- Front of a see-through box round a small robot's 20 W main board; it carries the cooling fan.
- Datum: box centreline and underside of its floor; left is the robot's left.
- Side walls: inner faces 92 mm either side of the centreline. Floor's top at 3 mm, lid's underside at 96.
- Fan: round, 50 mm, 10 mm deep, with two lugs for M3 screws on a 60 mm circle. It sits through the wall.
- A video card stands parallel to the wall, 12 mm behind it. It runs from 30 mm left of centre to the right wall, between 30 and 89 mm up; its lower edge runs out to 39 mm left, below 31 mm.
- The wall must insulate. 5 g shocks.
- Six a year.

The real choice is where the fan goes. In the middle it would blow straight onto the video card. I set it 59 mm left of centre and 62 mm up. Its edge is then 34 mm left, 4 mm clear of the card's end, and its lowest point at 37 mm is above the card's wider foot. The air passes the card and reaches the board behind.

The wall is 3 mm clear acrylic, which insulates and joins to the other walls with solvent, so it needs no screws round its edges. Flat and with round holes only, it comes straight off the laser.

It measures 184 × 93 mm and fits between the side walls, on top of the floor and under the lid. The fan's hole is 50.2 mm. Two 3.4 mm holes for its lugs lie on a diagonal, which keeps the upper one about 11 mm from the top edge.

The part in FreeCAD (millimetres):

```python
"""Box front wall, laid flat: -x is the robot's left, y is up from the underside of the box's floor, z runs from the outer face into the box."""

import math

import FreeCAD as App
import Part
from FreeCAD import Vector

CLEAR = {3: 3.4, 4: 4.5, 5: 5.5, 6: 6.6}  # ISO 273 medium
BOX_W = 190
BOX_H = 99
BOX_T = 3
FAN_AT = (-59, 62)
FAN_D = 50
FAN_LUG_R = 30
FAN_LUG_TURN = -45
FAN_LUGS = [
    (FAN_LUG_R * math.cos(math.radians(a)), FAN_LUG_R * math.sin(math.radians(a)))
    for a in (FAN_LUG_TURN, FAN_LUG_TURN + 180)
]


def hole(x, y, r):
    return Part.makeCylinder(r, BOX_T + 2, Vector(x, y, -1))


wall = Part.makeBox(BOX_W - 2 * BOX_T, BOX_H - 2 * BOX_T, BOX_T, Vector(BOX_T - BOX_W / 2, BOX_T, 0))
holes = [hole(FAN_AT[0], FAN_AT[1], FAN_D / 2 + 0.1)]
for x, y in FAN_LUGS:
    holes.append(hole(FAN_AT[0] + x, FAN_AT[1] + y, CLEAR[3] / 2))

result = wall.cut(holes)
Part.show(result)
```
